A touch screen sits on the sloping front of a machine and is held down by a bezel. Something must bed it softly, keep wiped-off liquid out and press it against the bezel's lip without rattling.

- All sizes are centred on the screen.
- Screen flange: 280 × 208 mm, corner radius 3.5. The body behind it is 250 × 180 mm.
- Machine front: flat, with an opening of 254 × 184 mm, corner radius 3. The opening also serves as a service hatch and must stay free.
- Gap between flange and front: 1.0 mm.
- The bezel's recess is 280.4 × 208.4 mm.
- Exposure: water, oil and traces of abrasive slurry, at 18 to 28 °C.
- 30 a year.

The gap is small and the surfaces are flat, so a frame cut from sheet is enough. Closed-cell foam seals without soaking up liquid, and is soft enough not to bend the screen's flange. It is nitrile foam, as the common EPDM foam swells in oil.

The free choice is thickness. At 1.5 mm the foam is squeezed by a third in the 1.0 mm gap, which takes up small errors in the folded front and keeps the screen against the lip.

The frame follows the flange outside and the opening inside. That gives the widest seal available, 13 mm at the sides and 12 mm at top and bottom, and nothing stands into the opening.

It is cut on a knife plotter, which needs no cutting die for 30 pieces a year. It must not be cut by laser: nitrile foam is usually blended with PVC, which then gives off hydrogen chloride, a corrosive and poisonous gas.

The part in CadQuery (millimetres):

```python
"""Screen gasket. Beds the screen on the shell and presses it against the bezel's lip"""

import cadquery as cq

SCREEN_W = 280
SCREEN_H = 208
SCREEN_WAY = (254, 184)
GASKET_T = 1.5


def centred(width, height, radius):
    """A rectangle about the origin with rounded corners."""
    return cq.Sketch().rect(width, height).vertices().fillet(radius)


way = cq.Workplane("XY").placeSketch(centred(*SCREEN_WAY, 3)).extrude(GASKET_T)

gasket = (
    cq.Workplane("XY")
    .placeSketch(centred(SCREEN_W, SCREEN_H, 3.5))
    .extrude(GASKET_T)
    .cut(way)
)

result = gasket
```
